A round robot vacuum needs a body above its chassis, 100,000 a year. Origin on the floor under the centre, X forward, Z up, mm. It stands on chassis towers at z 50: (111, ±30), (77, ±79), (25, ±90), (-22, ±150), (-101, ±78), with 2.9 screws from below. A laser scanner sits at (59, 0) on four screws at radius 39 (45, 135, 222 and 318°), z 61; its underside is at z 55 and its motor 46 to the right. The scanner's cap screws down at radius 41, z 68, at 0, 120 and 240°. A flat cover lies on top at z 75 and clips in at (112, ±76) and (-62, ±141). A button sits at (122, 0), its board below it on two screws at y ±16, z 62. Two infrared sensors, one ahead and one 45° to the right about (-5, 0), end at z 56 and are held down from above. A bumper covers the front from x 1. A bin 236 wide, its top at z 63.5, slides out behind. Above it a rear cover 98 wide carries the charging contacts and two homing receivers; it hangs on two screws at (-142, ±14), and its leads run forward over the deck and down through it. A fan blows out on the right between x -96 and -35; a speaker sits on the left. The body must enter a dock bay of radius 167 and bear lifting by hand.

The shell is both the visible skirt and the deck for the scanner, so both come in one ABS moulding, white from the tool.

The skirt has a radius of 165, 2 mm clear of the dock's bay, and is 2 mm thick. It covers only the rear, since the bumper is the skin in front. Its top rim is 4.3 mm wide and 6 high. Solid, that would be over twice the wall, so it would sink in the white face and hold up the cooling. The rim therefore has a groove from below, 1 mm wide and 4 deep, just inside the skirt's inner face so that the core draws straight down. It leaves walls of 1.2 and 2.1 and a top of 2, and stops 2 mm short of the rim's ends, at the bumper and at the rear cover, so that it stays unseen.

The deck lies at z 70.5 to 72.5. Thin rings on it rise to z 75 and bear the flat cover. Around the scanner the deck drops into a tray with its floor at z 52 to 54, 1 mm below the scanner, which keeps the turret low.

Bosses hang from the deck to the ten towers, so no screw shows from above. The rear is cut away up to z 64.2 for the bin, and two ribs end 0.4 mm above the bin's top to hold it down.

Each flank has eight slots at a pitch of 5, only 1.2 to 1.8 mm high. One slide per side forms them.

The part in FreeCAD (millimetres):

```python
"""Upper shell."""

import math

import FreeCAD as App
import Part
from FreeCAD import Vector

WALL, THIN, DRAFT = 2, 1.8, 0.6
SCREW_BOSS = 6
SCREW_PILOT = 2.3
SMALL_BOSS, SMALL_PILOT, SMALL_CLEAR = 4.6, 1.7, 2.5  # thread-forming screws 2.2
SIDES = (1, -1)  # left, right
BODY_R = 165
SKIRT_Z = 23
RIM_TOP = 76.5
DECK, DECK_TOP, PLATE_Z = 70.5, 72.5, 75
SKIRT_END, RIM_R = -7, 160.3
FRONT_CENTRE = -5
CLIPS, CLIP_CATCH = [(112, 76), (-62, 141)], 65  # the top plate's clips on each side
GRILLE_X, GRILLE_SLOT, GRILLE_PITCH, GRILLE_TOP, GRILLE_COUNT = (-96, -35), 1, 5, 67, 8
TOWER_TOP = 50
TOWERS = [(x, s * y) for x, y in [(111, 30), (77, 79), (25, 90), (-22, 150), (-101, 78)] for s in SIDES]  # shell screws
COVER_HALF, BAND_Z, COVER_SCREWS = 49, 64.2, [(-142, 14), (-142, -14)]
HOMING_Y = 9
LEAD_Y = 27
PLUG_ACCESS = (-22, 8, -30, 4, 3)
LASER_X = 59
POSTS = (0, 120, 240)
TRAY_R, TRAY_Z, LASER_SEAT, CAP_SEAT, CAP_SCREW_R = 46, 52, 61, 68, 41
LASER_SCREWS, LASER_SCREW_R, LASER_MOTOR_Y = (45, 135, 222, 318), 39, -46
BUTTON_X = 122
BUTTON_WELL = 67.5
BUTTON_BOARD_Z = 60.4
BUTTON_SCREW_Y = 16
SENSORS = (0, -45)
SENSOR_Z = 43
SENSOR_HIGH = 13
BIN_FRONT = -63
BIN_WING = 118
BIN_TOP = 63.5

UP = Vector(0, 0, 1)


def polar(r, angle, centre=(0, 0)):
    return centre[0] + r * math.cos(math.radians(angle)), centre[1] + r * math.sin(math.radians(angle))


def inset(start, end, draft):
    """How far a drafted wall moves inward between two levels."""
    return abs(end - start) * math.tan(math.radians(draft))


def loft(*sections):
    wires = [Part.makePolygon([Vector(*p) for p in points + points[:1]]) for points in sections]
    return Part.makeLoft(wires, True, True)


def disc(r, start, end, x=0, y=0, draft=DRAFT, angle=360):
    """A round prism with the radius r at its start, narrowing by the draft on its way."""
    base, height = Vector(x, y, min(start, end)), abs(end - start)
    if not draft:
        return Part.makeCylinder(r, height, base, UP, angle)
    tip = r - inset(start, end, draft)
    low, high = (r, tip) if end > start else (tip, r)
    return Part.makeCone(low, high, height, base, UP, angle)


def ring(outer, inner, start, end, x=0):
    return disc(outer, start, end, x).cut(disc(inner, start, end, x, draft=-DRAFT))


def rect(x0, x1, y0, y1, start, end, draft=DRAFT):
    """A rectangular prism from one level to the other, narrowing by the draft on its way."""
    y0, y1 = sorted((y0, y1))
    d = inset(start, end, draft)
    return loft([(x0, y0, start), (x1, y0, start), (x1, y1, start), (x0, y1, start)],
                [(x0 + d, y0 + d, end), (x1 - d, y0 + d, end), (x1 - d, y1 - d, end), (x0 + d, y1 - d, end)])


def hull(circles, start, end):
    """The drafted prism of a band round circles (r, x, y), listed counterclockwise."""
    normals = []
    for (r0, x0, y0), (r1, x1, y1) in zip(circles, circles[1:] + circles[:1]):
        lean = math.acos((r0 - r1) / math.hypot(x1 - x0, y1 - y0))
        normals.append(math.degrees(math.atan2(y1 - y0, x1 - x0) - lean))
    corners = []
    for k, (r, x, y) in enumerate(circles):
        corner = disc(r, start, end, x, y, angle=(normals[k] - normals[k - 1]) % 360)
        corners.append(corner.rotated(Vector(x, y, 0), UP, normals[k - 1]))
    sections = []
    for z, d in ((start, 0), (end, inset(start, end, DRAFT))):
        points = []
        for k, (r, x, y) in enumerate(circles):
            points += [(*polar(r - d, normals[k - 1], (x, y)), z), (x, y, z), (*polar(r - d, normals[k], (x, y)), z)]
        sections.append(points)
    return loft(*sections).fuse(corners).removeSplitter()


def spun(points):
    """The profile (radius, height) revolved about the Z axis."""
    profile = Part.makePolygon([Vector(-r, 0, z) for r, z in points + points[:1]])
    return Part.Face(profile).revolve(Vector(0, 0, 0), UP, 360)


def bosses(places, d, top, foot):
    """Round bosses that have the diameter d at their top and widen toward their foot."""
    return [disc(d / 2, top, foot, x, y, -DRAFT) for x, y in places]


def holes(places, d, start, end, draft=0):
    return [disc(d / 2, start, end, x, y, draft) for x, y in places]


def pilots(places, d, mouth, end):
    """Cored holes for thread-forming screws."""
    return holes(places, d, mouth, end, DRAFT)


def tray(grow, start, end):
    return hull([(TRAY_R + grow, LASER_X, 0), (16 + grow, LASER_X, LASER_MOTOR_Y)], start, end)


def grille(side):
    """The slots of one flank."""
    sections = []
    for y, d in ((125, 0), (170, inset(125, 170, DRAFT))):
        x0, x1 = GRILLE_X[0] - d, GRILLE_X[1] + d
        z0, z1 = GRILLE_TOP - GRILLE_SLOT / 2 - d, GRILLE_TOP + GRILLE_SLOT / 2 + d
        sections.append([(x0, side * y, z0), (x1, side * y, z0), (x1, side * y, z1), (x0, side * y, z1)])
    slot = loft(*sections).cut(Part.makeCylinder(BODY_R - 3.2, 80))
    return [slot.translated(Vector(0, 0, -k * GRILLE_PITCH)) for k in range(GRILLE_COUNT)]


skirt = spun([(BODY_R - WALL, SKIRT_Z + 0.2), (BODY_R, SKIRT_Z + 0.2), (BODY_R - 0.55, RIM_TOP - 1), (BODY_R - 1.5, RIM_TOP), (RIM_R, RIM_TOP),
              (RIM_R - 0.1, DECK + 0.5), (RIM_R - 0.1, DECK), (BODY_R - WALL - 0.55, DECK)])
rim_groove = spun([(BODY_R - WALL - 1.6, DECK - 0.5), (BODY_R - WALL - 0.6, DECK - 0.5), (BODY_R - WALL - 0.65, RIM_TOP - WALL), (BODY_R - WALL - 1.55, RIM_TOP - WALL)])
laser_bosses = [polar(LASER_SCREW_R, a, (LASER_X, 0)) for a in LASER_SCREWS]
cap_bosses = [polar(CAP_SCREW_R, a, (LASER_X, 0)) for a in POSTS]
button_bosses = [(BUTTON_X, s * BUTTON_SCREW_Y) for s in SIDES]
tongues = ring(161.2, 159.2, DECK, 47).common(rect(SKIRT_END - 5, 6, -170, 170, DECK, 47))  # seen in the gap beside the bumper

shell = skirt.common(rect(-180, SKIRT_END, -180, 180, SKIRT_Z, 80))
shell = shell.cut([rim_groove.common(rect(-180, SKIRT_END - 2.5, side * (COVER_HALF + 2.5), side * 180, DECK - 1, 80)) for side in SIDES])  # keeps the rim from sinking; closed at its ends
deck = disc(161.2, DECK, DECK_TOP).common(rect(-170, 6, -170, 170, DECK, DECK_TOP))
deck = deck.fuse(disc(151, DECK, DECK_TOP, FRONT_CENTRE)).removeSplitter()
shell = shell.fuse(deck).removeSplitter()
shell = shell.fuse(tongues).removeSplitter()
shell = shell.cut(rect(-200, -100, -BIN_WING - 0.9, BIN_WING + 0.9, SKIRT_Z, BAND_Z))
shell = shell.cut(rect(-200, -148, -COVER_HALF - 0.4, COVER_HALF + 0.4, BAND_Z - 1, 80, -DRAFT))

# bearers of the top plate
shell = shell.fuse([ring(133, 131.4, DECK_TOP, PLATE_Z), ring(80, 78.4, DECK_TOP, PLATE_Z, -20)]).removeSplitter()
shell = shell.cut([disc(15, DECK_TOP, 80, BUTTON_X, draft=0),
                   Part.makeBox(2 * TRAY_R, 2 * TRAY_R + 50, 80 - DECK_TOP, Vector(LASER_X - TRAY_R, -TRAY_R - 25, DECK_TOP))])
x0, x1, y0, y1, r = PLUG_ACCESS
shell = shell.cut(hull([(r, x1 - r, y1 - r), (r, x0 + r, y1 - r), (r, x0 + r, y0 + r), (r, x1 - r, y0 + r)], DECK_TOP + 1, DECK - 1))
shell = shell.cut(rect(-140, -90, -HOMING_Y, HOMING_Y, PLATE_Z + 1, DECK_TOP))
for side in SIDES:
    shell = shell.cut(rect(-140, -90, side * (LEAD_Y - 3), side * (LEAD_Y + 3), PLATE_Z + 1, DECK_TOP))
    shell = shell.cut(rect(-150, -127, side * (LEAD_Y - 1.5), side * (LEAD_Y + 1.5), DECK_TOP + 1, DECK - 1))
    shell = shell.fuse(rect(-135, BIN_FRONT - 6, side * 50 - 0.8, side * 50 + 0.8, DECK, BIN_TOP + 0.4)).removeSplitter()  # holds the bin down
for angle in SENSORS:
    flag = rect(148.5, 150.3, -6, 6, DECK, SENSOR_Z + SENSOR_HIGH + 0.15)
    shell = shell.fuse(flag.rotated(Vector(0, 0, 0), UP, angle).translated(Vector(FRONT_CENTRE, 0, 0))).removeSplitter()

# laser tray and button well
shell = shell.fuse(tray(THIN, DECK, TRAY_Z)).removeSplitter()
shell = shell.cut(tray(0, PLATE_Z + 1, TRAY_Z + WALL))
shell = shell.cut(rect(LASER_X - 4, LASER_X + 12, TRAY_R - 8, TRAY_R + 6, TRAY_Z - 1, LASER_SEAT + 1))  # way for the scanner's lead
shell = shell.fuse(bosses(laser_bosses, SMALL_BOSS, LASER_SEAT, TRAY_Z + 1) + bosses(cap_bosses, SMALL_BOSS, CAP_SEAT, TRAY_Z + 1)).removeSplitter()
shell = shell.cut(pilots(laser_bosses, SMALL_PILOT, LASER_SEAT, TRAY_Z + WALL) + pilots(cap_bosses, SMALL_PILOT, CAP_SEAT, TRAY_Z + WALL))
shell = shell.fuse(disc(10.2, DECK, BUTTON_WELL - 1.5, BUTTON_X)).removeSplitter()
shell = shell.cut(disc(8.5, DECK_TOP + 1, BUTTON_WELL, BUTTON_X))
shell = shell.cut(holes([(BUTTON_X, 0)], 11, BUTTON_WELL + 1, BUTTON_WELL - 2))
shell = shell.fuse(bosses(button_bosses, SMALL_BOSS, BUTTON_BOARD_Z + 1.6, DECK)).removeSplitter()
shell = shell.cut(pilots(button_bosses, SMALL_PILOT, BUTTON_BOARD_Z + 1.6, DECK))
shell = shell.fuse(bosses(TOWERS, SCREW_BOSS, TOWER_TOP, DECK)).removeSplitter()
shell = shell.cut(pilots(TOWERS, SCREW_PILOT, TOWER_TOP, DECK))
shell = shell.cut(holes(COVER_SCREWS, SMALL_CLEAR, DECK - 1, DECK_TOP + 1))
for side in SIDES:
    for x, y in CLIPS:
        shell = shell.fuse(rect(x - 6, x + 6, side * (y + 0.2), side * (y + 2), CLIP_CATCH, DECK, -DRAFT)).removeSplitter()
        shell = shell.cut(rect(x - 5.4, x + 5.4, side * (y - 3), side * (y + 0.1), DECK_TOP + 3, DECK - 0.5))
shell = shell.cut(grille(1) + grille(-1))

result = shell.removeSplitter()
Part.show(result)
```
